Eight of these frame the face of an octagonal cabinet front, 350 mm across flats, and meet end to end at its corners. The outer 12.5 mm of that front is a rim only 3 mm thick; the rest is 9 mm. Other fittings on the face reach out to 152 mm from the centre. The frame is handled whenever the set is moved, stands in a living room, and must match a mahogany-faced panel. That makes 2,400 pieces a year.

The piece is solid mahogany with the grain along its length, so it matches the panel and can be moulded cleanly. At 17 mm wide it covers the thin rim and laps 4.5 mm on to the thicker wood, which backs up the rim where hands take hold. Its inner edge lies 158 mm from the centre, 6 mm clear of the other fittings.

The section peaks at 5 mm, 5 mm from the inner edge. From there it falls in a long curve to a 2 mm outer edge, and in a short one to a small flat inside. There is no undercut, so one pass of a cutter shapes a long strip. The ends are mitred at 22.5 degrees, with 145 mm along the outer edge. The 2 mm edges keep the mitres from ending in splinters.

The part in CadQuery (millimetres):

```python
"""Border moulding.

The outer edge lies along the x axis and the back on z = 0, against the front's face.
The octagon's centre is at y = -APOTHEM.
"""

from math import cos, radians, sin, tan
import cadquery as cq

SIDES = 8
CORNER = 360 / SIDES
MITRE = CORNER / 2
APOTHEM = 175
BORDER_W = 17
BORDER_H = 5
BEAD_EDGE = 2


def border_section():
    bead_r = BORDER_H - BEAD_EDGE
    return (
        cq.Workplane("YZ")
        .moveTo(2 - BORDER_W, BEAD_EDGE)
        .threePointArc(
            (5 - BORDER_W - bead_r * cos(radians(45)), BEAD_EDGE + bead_r * sin(radians(45))),
            (5 - BORDER_W, BORDER_H),
        )
        .tangentArcPoint((0, BEAD_EDGE), relative=False)
        .lineTo(0, 0)
        .lineTo(-BORDER_W, 0)
        .lineTo(-BORDER_W, BEAD_EDGE)
        .close()
    )


half = APOTHEM * tan(radians(MITRE))
wedge = (
    cq.Workplane("XY")
    .polyline([(half, 0), (-half, 0), (0, -APOTHEM)])
    .close()
    .extrude(BORDER_H)
)
strip = border_section().extrude(half, both=True).intersect(wedge)

result = strip
```
